A contact is needed that joins one solid copper wire to a circuit board without stripping the wire. A punch-down tool drives the wire in, toward the board. Eight go into each data jack, 16,000,000 a year. Heights run from the board's wire-side face.

- Wire: copper 0.40 to 0.64 mm, insulation 0.9 to 1.3 mm; axis at height 6.3 to 6.6 once seated.
- Board: 1.6 mm thick, plated hole 1.0 mm nominal (0.94 to 1.09). No soldering; up to 0.8 mm may stand out beyond the far face.
- Surrounding pocket: 2.6 mm wide at the board, 2.4 mm at its end at height 9.0; 0.52 mm thick at the wire.
- The tool's blow must pass into the board's face, not the hole.
- 0.75 A, dry indoor air; the joint must stay tight for the life of the installation.

A flat fork does the whole job, so the blade is stamped from 0.4 mm phosphor bronze, which springs and conducts, then tumbled and tin plated.

The gap is 0.32 mm. Even 0.40 mm copper spreads each tine by 0.04 mm, and 0.64 mm copper by 0.16 mm. The slot is 7.0 mm long so that the tines can give this much. They taper, the blade narrowing from 2.4 to 1.6 mm, which spreads the bending along them. A V-shaped mouth 1.2 mm wide centres the wire, and its corners cut the insulation.

At the board, square shoulders 2.4 mm wide take the punch's blow. The tail below is 1.15 mm wide around an eye of 0.45 mm. In a 1.0 mm hole a 0.4 mm thick tail has only 0.92 mm of width, so each leg is squeezed about 0.12 mm and grips without solder. The tail's tip narrows to 0.6 mm to find the hole.

The part in CadQuery (millimetres):

```python
"""IDC blade. Its tail is a press-fit pin, drawn free: the board's plated hole squeezes the two legs round its eye."""

import cadquery as cq

BOARD_T = 1.6
TAIL_OUT = 0.5
BLADE_T, BLADE_W, BLADE_TIP, BLADE_L = 0.4, 2.4, 1.6, 8.8
FORK_GAP, FORK_L, MOUTH_W, MOUTH_L = 0.32, 7.0, 1.2, 1.0
TAIL_W, TAIL_TIP, NECK_W, NECK_L = 1.15, 0.6, 0.8, 0.2  # press-fit pin for a plated hole of 1.0 to IEC 60352-5
EYE_AT, EYE_W, EYE_L, EYE_LAND, EYE_R = 1.0, 0.45, 1.9, 0.4, 0.08
EYE_LANDS = [-EYE_AT - EYE_LAND / 2, -EYE_AT + EYE_LAND / 2]


def both_sides(half):
    """The corners of an outline that is symmetric about its y axis."""
    return half + [(-x, y) for x, y in half[::-1]]


def blade_corners():
    """The flat blade: its shoulders lie on the x axis, its tines taper, and the corners of its V-shaped mouth cut the insulation."""
    tail = [(TAIL_TIP / 2, -BOARD_T - TAIL_OUT), *[(TAIL_W / 2, y) for y in EYE_LANDS], (NECK_W / 2, -NECK_L), (NECK_W / 2, 0)]
    return both_sides([*tail, (BLADE_W / 2, 0), (BLADE_W / 2, BLADE_L - FORK_L),
                       (BLADE_TIP / 2, BLADE_L), (MOUTH_W / 2, BLADE_L), (FORK_GAP / 2, BLADE_L - MOUTH_L)])


def eye_corners():
    """The eye in the blade's tail, pointed at both ends."""
    right, left = [(EYE_W / 2, y) for y in EYE_LANDS], [(-EYE_W / 2, y) for y in EYE_LANDS[::-1]]
    return [(0, -EYE_AT - EYE_L / 2), *right, (0, -EYE_AT + EYE_L / 2), *left]


corners = eye_corners()
eye = cq.Sketch().polygon([*corners, corners[0]]).vertices().fillet(EYE_R).reset()

blade = (
    cq.Workplane("XZ")
    .polyline(blade_corners())
    .close()
    .extrude(BLADE_T / 2, both=True)
    .moveTo(0, BLADE_L - FORK_L / 2)
    .slot2D(FORK_L, FORK_GAP, 90)
    .cutThruAll()
)

result = blade.cut(cq.Workplane("XZ").placeSketch(eye).extrude(BLADE_T / 2, both=True))
```
